Keep grit and water out of a greased sliding joint in a prosthetic shin. A sleeve moves down over a tube and turns on it. Heights are from the tube's lower shoulder, with the sleeve fully up.

- Tube: 35 mm in diameter, from 0 upward.
- Sleeve: a 41.2 mm spigot from 14.8 to 20.3 mm, with a bead 0.4 mm high near its lower end; above that the sleeve is 45 mm across.
- Movement: usually 6 mm down, 10 mm at most, and 15° of twist each way, at every step.
- It must resist grease, −15 to 50 °C, and go on by hand without clamps.
- It shouldn't stand out beyond the sleeve.
- 1,500 a year.

Grease rules out natural rubber, so this is nitrile, pressed between a core and an outer ring. It is soft enough to strip off both, so the shape may be undercut.

It grips by its own stretch. The upper cuff is moulded to 40.2 mm for the 41.2 mm spigot, with a hollow for the bead, so it can't creep off. The lower lip is moulded to 33.3 mm and stretches about 5% on the tube.

Between them the wall bellies out and thins to little over 1 mm, so it folds there as the sleeve sinks, and a narrow waist above the lip helps it to hinge. Large radii in the fold keep it from cracking. At the full 10 mm the sleeve's end comes down to the lip, which can give way along the 2.8 mm of bare tube below it.

The cuff is moulded 44 mm across outside. Stretched on the spigot it grows to about 44.9 mm, just within the sleeve's 45 mm. Moulded at 44.8 mm, it would grow to about 45.7 mm and stand some 0.35 mm beyond the sleeve.

The model, in CadQuery:

```python
"""Gaiter, as moulded. z = 0 lies 24.2 mm below the tube's lower shoulder, so each z here is the brief's height plus 24.2."""

import cadquery as cq

TUBE_D = 35
SEAM_Z = 44.5
SPIGOT_D, SPIGOT_Z, BEAD_H, BEAD_W = 41.2, 39, 0.4, 1.2
GAITER_OUTSIDE = [(22, SEAM_Z), (22, 40), (21.4, 34.6), (18.4, 29.8), (19.1, 27.6), (18.4, 27)]  # the cuff's 44 across grows to 44.9 on the spigot, within the sleeve's 45
GAITER_BELLY, GAITER_LIP_TOP, GAITER_STRETCH = (20.2, 35), 29.2, (0.052, 0.025)


def round_corners(sketch, radius, *points):
    """Fillet the sketch's vertices at these points."""
    for p in points:
        sketch.reset().vertices(cq.selectors.NearestToPointSelector((*p, 0))).fillet(radius)
    sketch.reset()


def gaiter_section():
    lip, cuff = (d / 2 / (1 + stretch) for d, stretch in zip((TUBE_D, SPIGOT_D), GAITER_STRETCH))
    inside = [(lip, GAITER_OUTSIDE[-1][1]), (lip, GAITER_LIP_TOP), GAITER_BELLY, (cuff + BEAD_H, SPIGOT_Z - 0.6), (cuff + BEAD_H, SPIGOT_Z + BEAD_W), (cuff, SPIGOT_Z + BEAD_W + 2 * BEAD_H), (cuff, SEAM_Z)]
    section = cq.Sketch().polygon([*GAITER_OUTSIDE, *inside, GAITER_OUTSIDE[0]])
    round_corners(section, 4, *GAITER_OUTSIDE[1:3], GAITER_BELLY)
    round_corners(section, 2, GAITER_OUTSIDE[3])
    round_corners(section, 0.6, GAITER_OUTSIDE[4])
    return section


gaiter = cq.Workplane("XZ").placeSketch(gaiter_section()).revolve(360, (0, 0, 0), (0, 1, 0))

result = gaiter
```
